A small winch at the top of a lunar craft's drill mast moves the drill head up and down by wire. This part holds the winch motor on the mast.

Requirements, from the mast's upper end and centre line:
- The mast is square aluminium tube, 30 mm outside, 2 mm wall. Only one of its side faces is free for the part.
- The motor's shaft crosses the mast's direction, 18 mm above the end and 11.5 mm off the centre line.
- The motor is 28 mm across, with a 14 mm boss and four M3 threads on a 22 mm circle. It lies outside, and its drum hangs inside, over the mast's end.
- The wire pulls the drum down with up to 200 N, 15 mm inward from that side face.
- The head slides on a 3.7 mm thick liner round the mast. Its travel must end 82 mm below the mast's top.
- Two a year.

One flat plate can hold the motor and stop the head as well, so I cut it by laser from 3 mm 7075.

It runs 82 mm down the mast's face. Its lower edge stands 3 mm proud of the tube, where the 3.7 mm liner runs into it, and that is the upper stop. The length also lets me put the two rivets 64 mm apart, which resists the twist of an off-centre drum.

The top is rounded at 18 mm about the shaft. A 14.2 mm hole centres the motor's boss, and four 3.4 mm holes take its screws from the drum's side.

The wire pulls beside the plate and not in it, so the plate bends. From its middle the lever is 16.5 mm, which makes 3.3 N m. Across the two motor screws nearer the mast 33 mm of width is left, and 3,300 / (33 x 3² / 6) is about 67 MPa. That suits 7075 without a bent edge.

The part in CadQuery (millimetres):

```python
"""Winch plate. It lies on the mast's side face, z = 0; x = 0 is the mast's centre line, y = 0 its upper end, and y runs down the mast. The plate's lower edge, at y = 82, is the head's upper stop."""

import math
import cadquery as cq

RIVET_HOLE = 4.1
CLEAR = {3: 3.4, 4: 4.5, 5: 5.5, 6: 6.6, 8: 9, 10: 10.5}
MAST_PLATE_T = 3
WINCH_RIVETS = (10, 74)
RIVET_X = -7
WHEEL_BEYOND = 18
WIRE_R = 11.5
DRILL_MOTOR = (28, 80, 22, 3, 6, 20)


def sin(angle):
    return math.sin(math.radians(angle))


def cos(angle):
    return math.cos(math.radians(angle))


def around(*circles):
    """An outline drawn taut, counter-clockwise, round circles (x, y, r)."""
    ways = [math.degrees(math.atan2(b[1] - a[1], b[0] - a[0]) - math.acos((a[2] - b[2]) / math.dist(a[:2], b[:2]))) for a, b in zip(circles, circles[1:] + circles[:1])]
    outline = cq.Workplane("XY")
    for i, (x, y, r) in enumerate(circles):
        start = ways[i - 1]
        sweep = (ways[i] - start) % 360
        first, middle, last = [(x + r * cos(start + sweep * k), y + r * sin(start + sweep * k)) for k in (0, 0.5, 1)]
        outline = outline.lineTo(*first) if i else outline.moveTo(*first)
        outline = outline.threePointArc(middle, last)
    return outline.close()


rivets = WINCH_RIVETS
r = 18

root = rivets[1] + 4
plate = (
    around((11, root, 4), (-11, root, 4), (-13, 0, 2), (WIRE_R, -WHEEL_BEYOND, r))
    .pushPoints([(RIVET_X, y) for y in rivets])
    .circle(RIVET_HOLE / 2)
    .extrude(MAST_PLATE_T)
)

# What the plate loses for the gear motor
plate = (
    plate.copyWorkplane(cq.Workplane("XY", origin=(WIRE_R, -WHEEL_BEYOND, MAST_PLATE_T)))
    .hole(DRILL_MOTOR[0] / 2 + 0.2)
    .polarArray(DRILL_MOTOR[2] / 2, 45, 360, 4)
    .hole(CLEAR[DRILL_MOTOR[3]])
)

result = plate
```
